A wide cupboard floor needs holding up along its rear edge, low down and out of sight.

- The case's two ends are 1,320 mm apart inside. Each has two 8 mm dowel holes, 12 mm deep, for dowels 32 mm long. They are 15 and 55 mm below the floor's underside, and 15 mm in front of the case's rear plane.
- The floor's rear edge stops 6 mm short of the rear plane.
- A 6 mm back panel fills those 6 mm. Its lower edge is level with the floor's underside and needs something to be set against during fitting.
- Half of the floor's 20 kg load comes here, about 100 N, and sag should stay under 1 mm.
- Nothing may stand out behind the rear plane.
- 300 a year, indoors.

Over 1,320 mm, height is what gives stiffness. I use one length of oak, 70 mm high and 24 mm thick. Under 100 N it sags 5 × 100 × 1,320³ / (384 × 11,000 × 686,000) = 0.4 mm.

The 24 mm is 18 mm under the floor plus 6 mm under the back panel. The rail's upper edge therefore carries the floor and also gives the back a straight stop, with the rear faces flush.

The ends are cut square and have two dowel holes each, 22 mm deep. The dowels go 11 mm into the case ends and 21 mm into the rail, which leaves 1 mm for glue. The holes are 9 mm behind the front face. It is sawn, planed and drilled; nothing else needs shaping.

The part in OpenSCAD (millimetres):

```openscad
// Rear rail, the way up it is fitted.
//
// The origin is at mid-length on the lower front edge: the floor's underside
// is at z = 70 and the case's rear plane at y = 24.

$fn = 96;

HALF = 678;
SILL = 155;
SILL_RAIL = 70;
BOARD = 18;
BACK = 6;
DOWEL_D = 8;
DOWEL_L = 32;
DOWEL_IN_FACE = 11;
DOWEL_LOW = 15;

low = SILL - BOARD - SILL_RAIL;
high = SILL - BOARD;
span = 2 * (HALF - BOARD);
height = high - low;

eps = 0.01;

module rail() {
    translate([-span / 2, 0, 0])
        cube([span, BOARD + BACK, height]);
}

module dowels() {
    for (z = [DOWEL_LOW, height - DOWEL_LOW])
        translate([-span / 2 - eps, BOARD / 2, z])
            rotate([0, 90, 0])
                cylinder(d = DOWEL_D, h = DOWEL_L - DOWEL_IN_FACE + 1 + eps);
}

difference() {
    rail();
    dowels();
    mirror([1, 0, 0]) dowels();
}
```
